Under one corner of a circuit board, a 110 V supply faces a bare steel floor 6.5 mm away. Clipped leads or a loose strand must not bridge the two.

Requirements, with positions from the middle of the supply's area:
- Cover the floor below the supply, 70 x 34 mm, with at least 2 mm to spare all round.
- A steel standoff, 4.2 mm across, rises from the floor at (-18, -11). It is already fitted when this part goes in.
- Two more standoffs stand at (-18, 24) and (48, -11); keep off them.
- At least 5 mm of air must remain under the board.
- The part must resist flame, stay in place without tools and last at about 50 °C.
- 2,500 pieces a year.

A thin film is enough here, because the air gap already insulates and the film only has to stop stray metal. It is flame-retardant polycarbonate, 0.5 mm thick and self-adhesive, so it needs no fixings. Of the 6.5 mm under the board, 6 mm remain.

It measures 76 x 40 mm, 3 mm beyond the supply's area on every side. The rear edge, at 20 mm, stays 1.9 mm short of the standoff at (-18, 24), and the right edge ends well before the other one.

The first standoff stands inside the area. An 8 mm hole lets the film drop over it with 1.9 mm all round, so it can be placed by hand without catching. The hole keeps 5 mm of film to the nearest edge.

The outline is a plain rectangle with 2 mm corners, which a steel-rule die cuts in one stroke and which do not lift as sharp ones do.

The model, in FreeCAD:

```python
"""Insulator."""

import FreeCAD as App
import Part
from FreeCAD import Vector

INSULATOR_L, INSULATOR_W, INSULATOR_T, INSULATOR_AT, INSULATOR_HOLE = 76, 40, 0.5, (-48, -37), 8
TAB_Y = -13
PCB_R = 2
MAIN_XS = (-66, 0, 66)
MAIN_HOLES = [(x, y) for y in (-48, 45, TAB_Y) for x in MAIN_XS]


def plate(length, width, radius, thickness):
    box = Part.makeBox(length, width, thickness, Vector(-length / 2, -width / 2, 0))
    upright = [e for e in box.Edges if e.BoundBox.ZLength > thickness / 2]
    return box.makeFillet(radius, upright)


hole = Part.makeCylinder(
    INSULATOR_HOLE / 2,
    INSULATOR_T + 2,
    Vector(MAIN_HOLES[0][0] - INSULATOR_AT[0], MAIN_HOLES[0][1] - INSULATOR_AT[1], -1),
)
insulator = plate(INSULATOR_L, INSULATOR_W, PCB_R, INSULATOR_T).cut(hole)

result = insulator
Part.show(result)
```
